- Encloses two spur gear pairs at the root of a robot's wrist and carries the wrist's first reducer. 1,500 a year.
- Datum: wrist axis and the rear joint face, depths forward.
- Rear: a plate 240 mm across, located by two 8 mm pins at 108 mm radius, left and right.
- Front, at 58 mm: the reducer's fixed case, 240 mm across with a 188 mm bore. Its rotating part begins 8 mm further on.
- Twenty M10 screws (25° to 65° in each quadrant) and eight M8 (±13° from each axis) pass right through on a 218 mm circle.
- Wheels 134 mm across turn between 4 and 40 mm deep. Their pinions, 40 mm across, sit 83 mm above and below the axis.
- Each pinion's front bearing, 37 × 7 mm, starts at 44 mm. The upper one is fitted here first; the lower one arrives on its pinion.
- A 56 mm shaft passes through the middle.
- Load: about 2 kN m bending, 3 kN m twist. Oil-filled; needs filling and draining.

This is a drum with one deep, simple room, so a permanent mould suits it at this volume. Cast in A356 and heat-treated, it is light at the end of the arm. The outside and the room have 2° of draft, and everything opens to the rear.

The room is a 190 mm circle for the wheels, with a slot 50 mm wide that reaches out to the pinions. The wall is therefore 25 mm where most of the screws pass and 12 mm at the pinions. Even a plain ring of 240 by 216 mm would see only about 4 MPa from 2 kN m.

The room is 44 mm deep. Behind it lie the bearing seats: 36.98 mm, ±0.005 mm, for the bearing pressed in first and 37.02 mm for the one that slides in with its pinion. A 37 mm bearing measures 36.989 to 37.000 mm, so a 37.00 mm seat would leave it up to 0.011 mm loose; this one grips it by 0.004 to 0.025 mm. In front, a 5 mm spigot of 187.94 mm centres the reducer and stays 3 mm clear of its rotating part. A 100 mm opening lets the shaft through. Taper-plug threads at top and bottom fill and drain the room. The reducer drains into the room through an 8 mm hole from the spigot's face, at 86 mm radius and 20° from the bottom, 7 mm clear of the lower bearing's seat. With the arm level, the lower edge of the 100 mm opening alone would hold back oil up to 44 mm deep in it. The hole leaves 9 mm, most of which follows if the wrist is tipped up and levelled again.

The part in CadQuery (millimetres):

```python
"""Gear housing. The origin is the wrist centre, on the wrist axis 412 in front of the rear joint face; x runs forward and z up."""

import math
import cadquery as cq

STOCK = 3  # left on a casting wherever it is machined
LEAD = 0.8  # lead-in chamfer of a seat
DRAFT = 2  # of a gravity die casting


def polar(r, degrees):
    return r * math.cos(math.radians(degrees)), r * math.sin(math.radians(degrees))


DRILL_POINT = 140
RACE = 94  # outside of main bearings and seal
CASE_BOLTS = [polar(109, side + step) for side in (0, 90, 180, 270) for step in range(25, 66, 10)]
NOSE_X = -437
NOSE_D = 240
GEARBOX_PINS = (108, -108)
SHAFT_OFFSET = 83  # of the two pinions from the wrist axis
PLATE_T, GEARBOX_T, GEAR_ROOM = 25, 58, 44
CASE_PILOT = 5
PINION_SEATS, PINION_BORES = ((0, SHAFT_OFFSET), (0, -SHAFT_OFFSET)), (37.02, 36.98)  # the rear face's y points down: a bearing slides into the first, lower seat with its pinion, and is pressed into the second, which is bored to ±0.005
WRIST_BOLTS = [polar(109, side + step) for side in (0, 90, 180, 270) for step in (-13, 13)]
BACK_X = NOSE_X + PLATE_T
FRONT_X = BACK_X + GEARBOX_T
GEARBOX_BACK = cq.Workplane(cq.Plane((BACK_X, 0, 0), (0, 1, 0), (-1, 0, 0)))
GEARBOX_FRONT = cq.Workplane("YZ", origin=(FRONT_X, 0, 0))


def spun(points):
    """The solid that (x, r) points sweep about the wrist axis."""
    return cq.Workplane("XY").polyline(points).close().revolve(360, (0, 0, 0), (1, 0, 0))


def room_outline(plane, inset=0):
    """A circle with a round bay for each pinion."""
    r, bay = 95 - inset, 25 - inset
    z = (r**2 - bay**2 + SHAFT_OFFSET**2) / (2 * SHAFT_OFFSET)
    y = math.sqrt(r**2 - z**2)
    return (
        plane.moveTo(y, -z)
        .threePointArc((r, 0), (y, z))
        .threePointArc((0, SHAFT_OFFSET + bay), (-y, z))
        .threePointArc((-r, 0), (-y, -z))
        .threePointArc((0, -SHAFT_OFFSET - bay), (y, -z))
        .close()
    )


def gear_housing_casting():
    lean, pilot = 1.1, RACE + STOCK
    back, shoulder, top = BACK_X - STOCK, FRONT_X + STOCK, FRONT_X + CASE_PILOT + STOCK
    housing = spun([
        (back, 48.5), (back, NOSE_D / 2 + lean), (shoulder, NOSE_D / 2 - lean),
        (shoulder, pilot + 1), (top, pilot), (top, 46),
    ])
    depth = GEAR_ROOM + STOCK
    room = room_outline(cq.Workplane("YZ", origin=(back, 0, 0)))
    room = room_outline(room.workplane(offset=depth), depth * math.tan(math.radians(DRAFT)))
    return housing.cut(room.loft(ruled=True))


piece = gear_housing_casting()

# rear joint face
piece = piece.cut(GEARBOX_BACK.circle(NOSE_D / 2 + 3).extrude(STOCK + 1))

# front face and the reducer's pilot
r, rim = RACE - 0.03, NOSE_D / 2 + 2
end, over = FRONT_X + CASE_PILOT, FRONT_X + CASE_PILOT + STOCK + 1
piece = piece.cut(spun([
    (FRONT_X, r), (FRONT_X, rim), (over, rim), (over, 0),
    (end, 0), (end, r - LEAD), (end - LEAD, r),
]))

# pinion bearing seats
floor = GEARBOX_BACK.workplane(offset=-GEAR_ROOM)
for at, d in zip(PINION_SEATS, PINION_BORES):
    piece = piece.copyWorkplane(floor).pushPoints([at]).hole(d, 7)
piece = piece.copyWorkplane(floor).pushPoints(PINION_SEATS).hole(32, 7 + 2)

# bolt holes
piece = piece.copyWorkplane(GEARBOX_BACK).pushPoints(CASE_BOLTS).hole(11)
piece = piece.copyWorkplane(GEARBOX_BACK).pushPoints(WRIST_BOLTS).hole(9)

# reamed dowel holes, drilled 2 deeper
drill = 7.7 / 2
point = drill / math.tan(math.radians(DRILL_POINT / 2))
dowel = spun([(-1, 0), (-1, 4), (14, 4), (14, drill), (16, drill), (16 + point, 0)])
for y in GEARBOX_PINS:
    piece = piece.cut(dowel.translate((BACK_X, y, 0)))

# reducer bore
pilot_face = GEARBOX_FRONT.workplane(offset=CASE_PILOT)
piece = piece.copyWorkplane(pilot_face).pushPoints([(0, 0)]).cskHole(100, 100 + 2 * LEAD, 90)

# drains the reducer into the room, beside the lower bearing seat
piece = piece.copyWorkplane(pilot_face).pushPoints([polar(86, -70)]).hole(8)

# oil ports, for a taper plug DIN 906 M16 x 1.5, which seals in its thread
ports = cq.Workplane("XY", origin=(-378, 0, 0)).circle(16 / 2).extrude(NOSE_D / 2 + 1, both=True)
piece = piece.cut(ports)

result = piece
```
